The lever of a spoke gauge turns on this pin, which stands out from the back of the body. All distances are from the body's back face.

- Body: 3 mm aluminium, 5 mm hole. An M3 nut, 3.5 mm thick, sits on its front; a spoke crosses 4.5 mm above that front.
- Lever bush: 5 mm reamed bore, bearing from 2.2 to 21.1 mm behind. Its front lip is 1 mm behind the body and needs a face to run on.
- Behind the bush: a 1.2 mm thrust washer, then a DIN 6799 size 4 clip, 0.7 mm thick.

The spoke loads the lever sideways with up to 90 N, as far as 14 mm in front of the datum. The lever carries a 160 mm pointer, so play must be small. Greased, indoor use; 3,000 a year.

With the load in front and the bush behind, the pin bends most at the bush's front end: 90 N x 16.2 mm = 1,460 N mm. On a 4.97 mm journal that is 121 MPa, about half the yield of stainless 303. The journal leaves 0.03 mm of play in the bush.

A 9 mm flange, 1 mm thick, seats on the body and gives the bush its running face. A 4.98 mm spigot centres the pin. It ends halfway through the plate, and the M3 thread runs out there, so no relief neck weakens it. Tightened to 0.5 N m, the nut pulls about 830 N. Over the flange's 4.5 mm radius that holds 3.7 N m, against 1.3 N m from the spoke.

The clip groove is 0.75 mm wide and leaves the lever 0.25 mm of end play, counting the clip's own play in it. The pin is turned in two chuckings.

The model, in FreeCAD:

```python
"""Pivot pin."""

import FreeCAD as App
import Part
from FreeCAD import Vector

PLATE = 3
EDGE = 0.3
RIVET_PROUD = 0.1
M3 = 3
NUT_T = 3.5
JOURNAL_D, PIVOT_PLAY, END_PLAY = 5, 0.03, 0.2
SPIGOT_D, SPIGOT_L, SPIGOT_PLAY, FLANGE_D, FLANGE_T = 5, 1.5, 0.02, 9, 1
ARBOR_L = 17
THRUST_T = 1.2
CLIP_D = 9
CLIP_BORE = 4
CLIP_GROOVE_W = 0.75
CLIP_LAND = 1.5
PLATE_GAP = FLANGE_T + RIVET_PROUD
LEVER_Z = -PLATE_GAP - PLATE
THRUST_Z = LEVER_Z - ARBOR_L - THRUST_T
CLIP_Z = THRUST_Z - END_PLAY - CLIP_GROOVE_W
PIN_BACK = CLIP_Z - CLIP_LAND


def turned(*profile):
    """A solid about z from its corners (diameter, z)."""
    points = [(0, profile[0][1]), *[(d / 2, z) for d, z in profile], (0, profile[-1][1])]
    wire = Part.makePolygon([Vector(x, 0, z) for x, z in points + points[:1]])
    return Part.Face(wire).revolve(Vector(0, 0, 0), Vector(0, 0, 1), 360)


def end(d, z):
    """A chamfered top end."""
    return [(d, z - EDGE), (d - 2 * EDGE, z)]


def pin_back():
    """The pivot pin from its rear end to its flange."""
    journal = JOURNAL_D - PIVOT_PLAY
    return [(journal - 2 * EDGE, PIN_BACK), (journal, PIN_BACK + EDGE), (journal, -FLANGE_T), (FLANGE_D, -FLANGE_T)]


def pin_front():
    """The pivot pin from its flange to its tip; the thread runs out inside the body plate, without a relief."""
    spigot = SPIGOT_D - SPIGOT_PLAY
    return [(FLANGE_D, 0), (spigot, 0), *end(spigot, SPIGOT_L), (M3, SPIGOT_L), *end(M3, PLATE + NUT_T)]


def ring(outside, bore, length):
    return Part.makeCylinder(outside / 2, length).cut(Part.makeCylinder(bore / 2, length))


pin = turned(*pin_back(), *pin_front())
pin = pin.cut(ring(CLIP_D, CLIP_BORE, CLIP_GROOVE_W).translated(Vector(0, 0, CLIP_Z)))

result = pin
Part.show(result)
```
